In a joint motor's gearbox, this piece seats the rear output bearing and holds down a stack of two flanged bearings with a ring gear between them. Heights are from the top of the rear bearing's flange.
- Bearing: 32 mm outside, body from 0 to 3; flange 34 mm across, below 0. It brings 230 N radially and 125 N of upward thrust.
- Ring gear flange: 45 mm across, top at −0.2. It must not be touched, so that the clamping force goes through the bearings. Two lightly fitted dowels end at the same height and must not escape.
- Front plate: a rim of 46.2 mm bore, up to 2.3, centres the piece. M2 threads start at −1.7, on a 40.5 mm circle at 90°, 210° and 330°.
- Rotor: spins from 3.3 upward, so nothing may reach it.
- Grease inside, up to about 100 °C. Yearly need: 3,000.

The bearing seat must be true to the pilot, so I turn both, with the clamping face, in one chucking. 6061-T6 is strong enough: 125 N of thrust is 42 N on each of three screws.

The pilot is 46.18 mm, 0.02 mm under the rim's bore. The seat is 32.02 mm, which leaves a film for retaining compound. The underside is one flat face. It lands on the bearing's flange and stays 0.2 mm above the ring gear, and it covers the dowels.

Thickness is 3 mm, flush with the bearing's top and 0.3 mm clear of the rotor. The screw heads may not stand proud either, so pan heads 1.6 mm high sink into counterbores of that depth. That leaves 1.4 mm of metal under each head.

The part in OpenSCAD (millimetres):

```openscad
// Bearing retainer. Seats the rear output bearing, and clamps both bearings' flanges and the ring gear onto the front plate's step.

$fn = 96;
eps = 0.01;

EDGE = 0.3;
CLEAR_M2 = 2.2;
PAN_H = 1.6;
PAN_BORE = 4.2;
SLIP = 0.02;
BEARING_BOND = 0.02;
PLANET_W = 4;
PLANET_FLOAT = 0.1;
RING_PCD = 40.5;
RING_SCREW_ANGLES = [90, 210, 330];
// a pair, back to back, one on each side of the gears
OUTPUT_BEARING = [25, 32, 4];
OUTPUT_BEARING_FLANGE = [34, 1];
WASHER_T = 0.2;
FLANGE_T = 1;
LEG_H = PLANET_W + 2 * WASHER_T + PLANET_FLOAT;
SEAL_RIM_BORE = 46.2;
CAGE_Z = FLANGE_T + OUTPUT_BEARING[2];
LEG_TOP = CAGE_Z + LEG_H;
RETAINER_Z = LEG_TOP + OUTPUT_BEARING_FLANGE[1];
RETAINER_TOP = LEG_TOP + OUTPUT_BEARING[2];
RETAINER_T = RETAINER_TOP - RETAINER_Z;

pilot_d = SEAL_RIM_BORE - SLIP;
seat_d = OUTPUT_BEARING[1] + BEARING_BOND;

// Ring with both bottom rims chamfered
module ring() {
    rotate_extrude($fn = 192)
        polygon([
            [seat_d / 2 + EDGE, 0],
            [pilot_d / 2 - EDGE, 0],
            [pilot_d / 2, EDGE],
            [pilot_d / 2, RETAINER_T],
            [seat_d / 2, RETAINER_T],
            [seat_d / 2, EDGE]
        ]);
}

// Clearance hole and pan head counterbore, from the top face down
module screw_hole() {
    translate([0, 0, -eps])
        cylinder(d = CLEAR_M2, h = RETAINER_T + 2 * eps);
    translate([0, 0, RETAINER_T - PAN_H])
        cylinder(d = PAN_BORE, h = PAN_H + eps);
}

module retainer() {
    difference() {
        ring();
        for (a = RING_SCREW_ANGLES)
            rotate([0, 0, a])
                translate([RING_PCD / 2, 0, 0])
                    screw_hole();
    }
}

retainer();
```
